This is the part of a vacuum lifter that touches the glass. At 64 kPa below ambient it must pull with at least 4.3 kN, and it carries 981 N, either along the glass or straight off it. From the centre of its sealing plane, a flat holder closes it 39 mm up. Under the holder sits an aluminium plate, 20 mm thick and 212 mm across, with flats 190 mm apart and a 4 x 4 mm rebate round its upper rim; the part must hold to that plate. Air leaves through a screen with a 12.5 mm rim, 72 mm off centre and midway between the flats. There is room for 380 mm across. Panes are dry, clean and slightly bowed, outdoors; 800 cups are needed a year.

Pull sets the diameter: a lip of 147 mm inside radius gives π x 147² x 0.064 = 4.3 kN, in a cup 300 mm across. Nitrile rubber is compression moulded onto the plate. It bonds there and also fills the rebate, where the holder traps it if the bond fails.

Sealing and gripping are kept apart. Only the thin outer lip seals. It stands 10 mm below three ribs, so it finds a bowed pane first; then the vacuum draws the ribs down. They offer about 9,100 mm², so the sliding load is 981 / 9100 = 0.11 MPa.

Two thin rings grip under the skirt. Eight radial channels, 8 mm wide, cut every rib and ring, so that the vacuum reaches the lip. The 14 mm well for the screen lies on a channel between two ribs, where the glass can't close it.

The part in CadQuery (millimetres):

```python
"""Cup."""

import math
import cadquery as cq

CUP_D, CUP_H = 300, 39
LIP_R = 147  # inside the sealing lip
INSERT_D, INSERT_FLATS, INSERT_T = 212, 190, 20
REBATE_W, REBATE_DEEP = 4, 4  # the rubber wraps over the insert's rim, and the holder shuts it in there
CUP_ROOF, RIB_Z, RIB_W, RIB_RADII, CHANNEL_W, CHANNELS = 16, 10, 10, (28, 56, 92), 8, 8  # ribs bear on the glass, channels carry the air
GRIP_RINGS = [(126, 6, 18), (137, 3, 11)]  # radius, tip and root of two thin rings under the skirt; the channels cut them too
PLATE_D = 212
PORT_X = 72
SCREEN_WELL = 14


def cup_section():
    """Half the cup's section, with the insert's room still filled."""
    rim = CUP_D / 2
    outline = (
        cq.Workplane("XZ")
        .moveTo(0, CUP_H)
        .lineTo(PLATE_D / 2 + 1, CUP_H)
        .spline([(114, 36), (126, 26)], tangents=[(1, 0), (1, -0.8)], includeCurrent=True)  # shoulder
        .spline([(139, 14), (rim, 2.5)], tangents=[(1, -0.8), (1, -1.05)], includeCurrent=True)  # skirt
        .lineTo(rim, 0)
        .lineTo(LIP_R, 0)
        .lineTo(134, 10)
        .lineTo(124, 15)
        .lineTo(117, CUP_ROOF)
        .lineTo(0, CUP_ROOF)  # sealing lip and underside
        .close()
    )
    # shoulder and skirt run together as one smooth curve
    return cq.Face.makeFromWires(outline.val()).clean()


def cup_envelope():
    """The channels lead the vacuum through every rib and ring, out to the lip."""
    tread = cq.Workplane("XZ")
    for r, tip, root, wide in [(r, RIB_Z, CUP_ROOF, RIB_W) for r in RIB_RADII] + [(*ring, 1.5) for ring in GRIP_RINGS]:
        flank = (root - tip) * math.tan(math.radians(10))
        tread = tread.polyline(
            [(r - wide / 2, tip), (r + wide / 2, tip), (r + wide / 2 + flank, root), (r - wide / 2 - flank, root)]
        ).close()
    tread = tread.revolve(360, (0, 0, 0), (0, 1, 0))
    channel = cq.Workplane("XY").box(CUP_D, CHANNEL_W, CUP_H, centered=(True, True, False))
    for i in range(CHANNELS // 2):
        tread = tread.cut(channel.rotate((0, 0, 0), (0, 0, 1), i * 360 / CHANNELS))
    cup = cq.Workplane("XZ").add(cup_section()).revolve(360, (0, 0, 0), (0, 1, 0))
    return cup.union(tread)


def insert_outline(inset=0):
    return (
        cq.Sketch()
        .circle(INSERT_D / 2 - inset)
        .rect(2 * INSERT_D, INSERT_FLATS - 2 * inset, mode="i")
    )


def insert_plate():
    plate = (
        cq.Workplane("XY")
        .workplane(offset=-INSERT_T)
        .placeSketch(insert_outline())
        .extrude(INSERT_T - REBATE_DEEP)
    )
    neck = cq.Workplane("XY").placeSketch(insert_outline(REBATE_W)).extrude(-REBATE_DEEP)
    return plate.union(neck)


result = (
    cup_envelope()
    .cut(insert_plate().translate((0, 0, CUP_H)))
    .cut(cq.Workplane("XY").center(PORT_X, 0).circle(SCREEN_WELL / 2).extrude(CUP_H))
)
```
